Four ribs keep the shape of a small aircraft's tailplane, a symmetric section of 280 mm chord with bonded skins. Stations are aft from the leading edge, on the chord line. A 20 mm tube passes at 60 mm and a servo cable at 100 mm. A 5 x 8 mm stringer lies inside each skin at 128 mm. The elevator's hinge spar starts at 192 mm, and a strip lines the nose to 14 mm. Between the skins there is 34 mm of height at the tube, 24 at the stringers and 14 at the hinge spar. Each rib passes about 30 N of air load between skins and tube. That makes 80 a year.

With 30 N to carry, the rib's real task is to hold the skins at the right height, so accuracy and glue area matter more than strength. I laser cut it from 4 mm plywood.

It runs from 15 mm, just behind the nose strip, to the hinge spar's front face, where it is bonded. A 20.2 mm hole slides over the tube and leaves over 6 mm of wood above and below. A 16 mm hole passes the servo cable with its end fitted.

The stringers run through unbroken, in notches 5.3 mm wide and 8.1 mm deep. They leave an 8 mm bridge at mid-height, the weakest place, where 30 N over 8 × 4 mm is 0.9 MPa in shear. The bonded skins carry the bending there; the stringers run across the rib and hardly help.

The section is symmetric, so one shape serves all four places and can't be fitted upside down.

The part in OpenSCAD (millimetres):

```openscad
// Tail rib.

$fn = 96;

BOND = 0.15;  // glue line
LAP = 12;  // of a strip on each side of a bonded seam
PLY_THIN = 4;
EDGE = 1.4;
SKIN = 1.3;
STRINGER = 5;  // width
STRINGER_DEPTH = 8;  // on both of the tailplane's skins
HINGE_GAP = 3;
HINGE_SPAR = 10;
TAIL_CHORD = 280;
TAIL_SLOPE = 0.08;
ELEVATOR_CHORD = 75;
TAIL_TUBE_Y = 60;
TAIL_TUBE = 20;
TAIL_LEAD = 100;
TAIL_STRINGER_Y = 128;
RIB_NOSE = LAP + 3;
SPAR_FACE = -HINGE_GAP - HINGE_SPAR;

STEPS = 28;  // along a flank
ROUND_STEPS = 20;  // of them in arcs, the rest is straight
ARC_FACETS = 12;
eps = 0.01;

// A flank that is flat behind its round nose.
function flat_flank(y, chord, slope, nose) =
    (EDGE + slope * (chord - y)) * sqrt(1 - pow(max(1 - y / (nose * chord), 0), 2));

function tail_height(y) = flat_flank(y, TAIL_CHORD, TAIL_SLOPE, 0.3);

function flank_slope(y) = (tail_height(y) - tail_height(y * 0.999)) / (y * 0.001);

// The point that lies depth under the surface at y.
function inset_point(y, depth) =
    let (slope = flank_slope(y), inward = depth / norm([1, slope]))
    [y + inward * slope, tail_height(y) - inward];

// [y, z] along the upper flank from the nose to end, depth under the surface.
function flank_points(end, depth) =
    let (last = inset_point(end, depth))
    [
        [depth, 0],
        for (k = [1 : STEPS - 1]) inset_point(end * pow(k / STEPS, 2.4), depth),
        [end, last[1] + flank_slope(end) * (end - last[0])]
    ];

// Points on the arc from a through b to c, without c.
function arc_points(a, b, c) =
    let (
        u = b - a,
        v = c - a,
        centre = a + [v[1] * (u * u) - u[1] * (v * v), u[0] * (v * v) - v[0] * (u * u)] / (2 * cross(u, v)),
        p = a - centre,
        q = c - centre,
        start = atan2(p[1], p[0]),
        sweep = atan2(cross(p, q), p * q)
    )
    [for (k = [0 : ARC_FACETS - 1])
        centre + norm(p) * [cos(start + sweep * k / ARC_FACETS), sin(start + sweep * k / ARC_FACETS)]];

// The tailplane's section, cut square at end: arcs and lines.
module tail_section(end, depth) {
    points = flank_points(end, depth);
    upper = [
        for (i = [0 : 2 : ROUND_STEPS - 2])
            each arc_points(points[i], points[i + 1], points[i + 2]),
        points[ROUND_STEPS],
        points[STEPS]
    ];
    lower = [for (i = [len(upper) - 1 : -1 : 1]) [upper[i][0], -upper[i][1]]];
    polygon(concat(upper, lower));
}

// Room for the nose strip.
module blunt_nose() {
    square([2 * RIB_NOSE, 100], center = true);
}

// Inside the upper (side 1) or lower skin; z points into the tailplane.
module tail_stringer_seat(side) {
    translate([0, TAIL_STRINGER_Y, side * tail_height(TAIL_STRINGER_Y)])
        rotate([90 + side * (90 - atan(TAIL_SLOPE)), 0, 0])
            translate([0, 0, SKIN + BOND])
                children();
}

module rib_profile() {
    difference() {
        tail_section(TAIL_CHORD - ELEVATOR_CHORD + SPAR_FACE - 0.05, SKIN + BOND);
        blunt_nose();
        translate([TAIL_TUBE_Y, 0]) circle(d = TAIL_TUBE + 0.2);
        translate([TAIL_LEAD, 0]) circle(d = 16);
    }
}

difference() {
    translate([-PLY_THIN / 2, 0, 0])
        rotate([90, 0, 90])
            linear_extrude(PLY_THIN) rib_profile();
    for (side = [1, -1])
        tail_stringer_seat(side)
            cube([2 * PLY_THIN, STRINGER + 0.3, 2 * STRINGER_DEPTH + 0.2], center = true);
}
```
